When the wearer steps into the leg, a pin under the liner has to find its lock unseen. Design the piece that leads it there. Datum: the seat in the metal anchor, on the axis, heights up, in mm. Below the seat the anchor has an M14 x 1 thread down to -11.4; above it, a 16.4 counterbore. A soft socket floor lies from 4 to 5.5, with a 16.5 hole, and this piece must hold it down. The socket's inside is 33 across at height 10 and 40 at 15, and nothing may stand above 15. Below the anchor a 12.5 hole leads to the lock's sliding catch, whose flat top passes at -22.5. The pin is 7.8 across, with a 16 collar that comes to rest on a 14 circle at 6.6. If the limb bottoms out, the collar brings 1,230 N. Air and sweat must get past the pin. It must come out for cleaning, from above, 250 down a socket. 150 a year.

A funnel catches the pin: 38 mm wide at the rim, as wide as the socket allows, and sloping 35°, steeper than steel's friction angle on anodised aluminium. A throat rounded by 4 mm and a taper lead on into the pin's way without a step for the tip to catch on.

The 12 mm tube runs on down to 0.4 mm above the catch, so the pin is guided right to the catch.

The hub shoulders on the anchor; 1,230 N on about 32 mm² of seat is 38 MPa. Its height brings the flange's underside to 5.5 mm, just onto the socket's floor.

The pin's way is an 8.1 mm bore, broached to a hexagon 8.05 mm across flats. It takes an 8 mm key on an extension, so the rim needs no slots, and its corners let air and sweat past the pin's stem. But the collar at rest on its 14 mm circle would close a plain funnel above them, and nothing would get past. So three grooves run down the slope under the collar, from a 20 mm circle into the throat, where they end without a step. They are 3 mm wide and 0.6 mm deep, which opens 5.4 mm² in all and leaves 0.8 mm of wall at the corner between hub and flange; at 1 mm deep, only about 0.4 mm would be left there.

All else is round, so it is turned, from 7075-T6, with the hexagon broached, the grooves milled and the surface hard anodised against wear.

CAD program (OpenSCAD, mm):

```openscad
/* Pin guide. Funnel for the pin. Its hub seats in the anchor, and its flange holds the inner socket down.
The anchor's seat, from which the brief counts heights, lies at z = 120 here */

$fn = 96;
eps = 0.01;

HOUSING_Z = 78.5;
HOUSING_H = 32;
LOCK_Z = HOUSING_Z + HOUSING_H / 2;
WEB_Z = [0.4, 3];
DISH_Z = 124;
GUIDE_TUBE = 12;
GUIDE_GAP = 0.4;
GUIDE_THREAD = 14;
GUIDE_THREAD_L = 11;
GUIDE_RELIEF = [12.6, 2];
GUIDE_HUB = 16;
GUIDE_HUB_Z = 120;
GUIDE_CLAMP = 24;
GUIDE_FLANGE = 39;
GUIDE_RIM = 135;
// steeper than the pin's angle of friction, and without a step
FUNNEL_D = 38;
FUNNEL_SLOPE = 35;
THROAT_D = 10.6;
THROAT_R = 4;
THROAT_L = 11;
// the pin's way is also a hexagon socket, for an 8 mm key on an extension
PIN_HOLE = 8.1;
GUIDE_KEY = 8.05;
// they let air and sweat past the pin's collar at rest
GROOVES = 3;
GROOVE_D = 20;
GROOVE_W = 3;
GROOVE_DEPTH = 0.6;
INNER_WALL = 1.5;
GUIDE_UNDER = DISH_Z + INNER_WALL;

GUIDE_END = LOCK_Z + WEB_Z[1] + GUIDE_GAP;

function funnel_z(d) = GUIDE_RIM - (FUNNEL_D - d) / 2 * tan(FUNNEL_SLOPE);

// Arc of radius r that rounds the left turn at b, on the way from a to c.
function rounded(a, b, c, r, steps = 16) =
    let (
        from = atan2(b[1] - a[1], b[0] - a[0]),
        to = atan2(c[1] - b[1], c[0] - b[0]),
        start = b - r * tan((to - from) / 2) * [cos(from), sin(from)],
        centre = start + r * [-sin(from), cos(from)]
    )
    [for (i = [0:steps])
        let (t = from + (to - from) * i / steps)
        centre + r * [sin(t), -cos(t)]];

// Corners [r, z] from the tube's end up to the flange's rim.
function guide_outside() =
    let (
        start = GUIDE_HUB_Z - GUIDE_THREAD_L,
        relief = GUIDE_HUB_Z - GUIDE_RELIEF[1]
    )
    [
        [GUIDE_TUBE / 2 - 0.3, GUIDE_END],
        [GUIDE_TUBE / 2, GUIDE_END + 0.3],
        [GUIDE_TUBE / 2, start],
        [GUIDE_THREAD / 2, start + (GUIDE_THREAD - GUIDE_TUBE) / 2],
        [GUIDE_THREAD / 2, relief],
        [GUIDE_RELIEF[0] / 2, relief],
        [GUIDE_RELIEF[0] / 2, GUIDE_HUB_Z],
        [GUIDE_HUB / 2 - 0.3, GUIDE_HUB_Z],
        [GUIDE_HUB / 2, GUIDE_HUB_Z + 0.3],
        [GUIDE_HUB / 2, GUIDE_UNDER],
        [GUIDE_CLAMP / 2, GUIDE_UNDER],
        [GUIDE_FLANGE / 2, GUIDE_RIM - 0.5],
        [GUIDE_FLANGE / 2, GUIDE_RIM]
    ];

// Points [r, z] from the flange's rim down to the pin's way.
function guide_funnel() =
    let (
        rim = [FUNNEL_D / 2, GUIDE_RIM],
        throat = [THROAT_D / 2, funnel_z(THROAT_D)],
        way = [PIN_HOLE / 2, funnel_z(THROAT_D) - THROAT_L]
    )
    concat([rim], rounded(rim, throat, way, THROAT_R), [way]);

module key_socket() {
    translate([0, 0, GUIDE_END - eps])
        cylinder(r = GUIDE_KEY / 2 / cos(30), h = GUIDE_RIM - GUIDE_END + 2 * eps, $fn = 6);
}

// grooves, down the slope and out into the throat
module grooves() {
    for (i = [0:GROOVES - 1])
        rotate([0, 0, i * 360 / GROOVES])
            translate([GROOVE_D / 2, 0, funnel_z(GROOVE_D)])
                rotate([0, -FUNNEL_SLOPE, 0])
                    translate([-GROOVE_D / 2, -GROOVE_W / 2, -GROOVE_DEPTH])
                        cube([GROOVE_D / 2, GROOVE_W, 2 * GROOVE_DEPTH]);
}

module guide() {
    difference() {
        rotate_extrude()
            polygon(concat([[PIN_HOLE / 2, GUIDE_END]], guide_outside(), guide_funnel()));
        key_socket();
        grooves();
    }
}

guide();
```
